Design the removable root of a welded lever, where it meets its driven hub. Distances are from the hub's axis, and along it from the drive's face.
- Hub: hardened steel, 162 mm round, from 3 to 72 along the axis. One side is cut flat 46 mm from the axis. The flat has four M10 threads, 18 deep, at ±36 mm across and at 15 and 57 along.
- Lever: an S355 tube of 38 mm that leaves square to the flat. Its axis is at 31 along, and its end is 48 mm from the hub's axis. A 12 mm steel web behind the tube also ends here, on the hub's round. It lies from 25 to 37 along and from 19 to 60 mm to one side of the tube's axis, so it lands between the two screws at -36 mm.
- Tube and web are joined to the foot for good; foot and hub must come apart.
- Nothing else may stick out beyond the hub's round, since it turns in the open.
- Torque: 720 N m, and 1,400 N m in an emergency stop.

The foot fills the piece that is missing from the hub's round: flat inside, curved to 81 mm outside, and 69 mm long like the hub. I make it from S355, since tube and web are welded to it, and mill it from a block.

A 38.2 mm bore goes right through. The tube sits 33 mm deep in it, so the socket lines the tube up before welding.

The torque tries to tilt the foot off the flat. I make it 122 mm wide, so it tilts about an edge 61 mm out and the far pair of screws pulls at 97 mm. At 720 N m each of those two screws takes about 3.5 kN, and 7 kN in an emergency stop, a small part of an M10's preload.

The heads are sunk to 56 mm from the axis. That leaves 10 mm under each head and keeps them inside the round. Between counterbore and tube bore there are at least 11 mm of steel.

The web is a tighter matter. The counterbore at -36 mm across and 15 along ends only 1.25 mm from the web's face, so a fillet weld on that side would run into it and block the screw. I therefore ask the web's designer to bevel its end from the other face, at 37 along, where 11 mm are free. The bevel is 45° and goes through 11 of the web's 12 mm, so a 1 mm edge still rests on the foot's round. The web is then welded through from there, with a copper plug in the near counterbore, and the root is dressed flush. The foot needs no bevel of its own.

The part in CadQuery (millimetres):

```python
"""Lever foot."""

import cadquery as cq

HUB_D = 162
HUB_BACK = 3
HUB_FACE = 72
HUB_CHORD, FOOT_SCREWS, FOOT_SCREW_SEAT = 46, [(y, z) for y in (-36, 36) for z in (15, 57)], 56  # the flat that the lever is bolted to
FLEXION_X = 165  # the flexion drive's face
LEVER_X = 196
LEVER_D = 38
CLEARANCE = {3: 3.4, 4: 4.5, 5: 5.5, 6: 6.6, 8: 9, 10: 11, 12: 13.5, 16: 17.5}
CAP_HEAD = {3: 5.5, 4: 7, 5: 8.5, 6: 10, 8: 13, 10: 16, 12: 18, 16: 24}

RAIL_AXIS_Z = LEVER_X - FLEXION_X

foot = (
    cq.Workplane("XY", origin=(0, 0, HUB_BACK))
    .circle(HUB_D / 2)
    .extrude(HUB_FACE - HUB_BACK)
    .intersect(
        cq.Workplane("XY", origin=(HUB_CHORD, 0, HUB_BACK))
        .box(HUB_D - HUB_CHORD, 2 * 61, HUB_FACE - HUB_BACK, centered=(False, True, False))
    )
)
foot = (
    foot.copyWorkplane(cq.Workplane("YZ", origin=(HUB_D / 2, 0, 0)))
    .pushPoints([(0, RAIL_AXIS_Z)])
    .hole(LEVER_D + 0.2)
    .pushPoints(FOOT_SCREWS)
    .cboreHole(CLEARANCE[10], CAP_HEAD[10] + 1.5, HUB_D / 2 - FOOT_SCREW_SEAT)
)

result = foot
```
